Oil has to get from a flow divider to each lift cylinder's safety valve. We need one rigid line per side, in mirror image, and 400 a year.

Datum: the pipe stop inside the valve. x points rearward, y toward the truck's middle, and everything lies at one height.

- The valve opens toward +x. It takes 10 mm pipe, 12 mm deep, with a cutting ring and nut.
- The divider's fitting is of the same kind and also opens toward +x. Its pipe stop is at x = 85, y = 347.
- A bulkhead crosses at x = 187. There is a floor 70 mm below the pipe's centre and a battery shelf 37 mm above it. The shelf's ledge stands 30 mm out from the bulkhead, its underside 17 mm above the pipe's centre. The shelf goes in after the pipes.
- Pressure is up to 185 bar, flow 5.5 L/min.
- A fitter must be able to put the line in after both fittings are fixed.

Both fittings look rearward, so the line is a flat U: out of the valve, across, and back into the divider. As it lies in one plane, turning it over makes the other side's pipe, and one part serves both.

I use S235 hydraulic tube of 10 x 1.5 mm. At 185 bar the wall carries 18.5 x 7 / 3 = 43 MPa. Through the 7 mm bore the oil runs at 2.4 m/s.

The legs are 143, 347 and 58 mm, measured to the corners. Both bends are 90° at a 25 mm radius, two and a half diameters, so one bending tool does both. The short leg keeps 33 mm straight. The nut alone is 16 mm long, and a cutting-ring joint needs about twice that, 32 mm, straight from the pipe's end, so that the nut can slide back off the ring. With both legs along x 8 mm shorter, the pipe could be lowered flat past the ledge, but the short leg would keep only 25 mm straight, 7 mm too little.

The cross run's rear edge is at x = 148, which leaves 39 mm to the bulkhead. The fitter can hold the pipe behind both fittings and push it forward the 12 mm into them. Drawn back 12 mm, the rear edge reaches x = 160, 3 mm under the ledge, and passes 12 mm below it. So the fitter lowers the cross run first, with the legs tilted up, and swings them down behind the fittings.

The part in FreeCAD (millimetres):

```python
"""Pipe. From the burst valve to the divider; origin in the valve."""

import FreeCAD as App
import Part
from FreeCAD import Vector

RAM_X = 150
RAM_Y = 365
PORT_X = 24
DIVIDER_X = 274
DIVIDER_FACE = 24
OUTLET_Y = 18
VALVE_L = 71
PIPE_X = 376  # leaves the short leg 33 straight, for its nut and cutting ring
PIPE_R = 25


def swept(diameter, path):
    circle = Part.makeCircle(diameter / 2, Vector(0, 0, 0), Vector(1, 0, 0))
    return path.makePipeShell([Part.Wire(circle)], True, False)


UNION_L = 32
PIPE_LEGS = (PIPE_X - (RAM_X + PORT_X + VALVE_L - 12), RAM_Y - OUTLET_Y, PIPE_X - (DIVIDER_X + DIVIDER_FACE + UNION_L - 12))

run, reach, back = PIPE_LEGS
Z = Vector(0, 0, 1)
path = Part.Wire([
    Part.makeLine(Vector(0, 0, 0), Vector(run - PIPE_R, 0, 0)),
    Part.makeCircle(PIPE_R, Vector(run - PIPE_R, PIPE_R, 0), Z, 270, 360),
    Part.makeLine(Vector(run, PIPE_R, 0), Vector(run, reach - PIPE_R, 0)),
    Part.makeCircle(PIPE_R, Vector(run - PIPE_R, reach - PIPE_R, 0), Z, 0, 90),
    Part.makeLine(Vector(run - PIPE_R, reach, 0), Vector(run - back, reach, 0)),
])
pipe = swept(10, path).cut(swept(7, path))

result = pipe
Part.show(result)
```
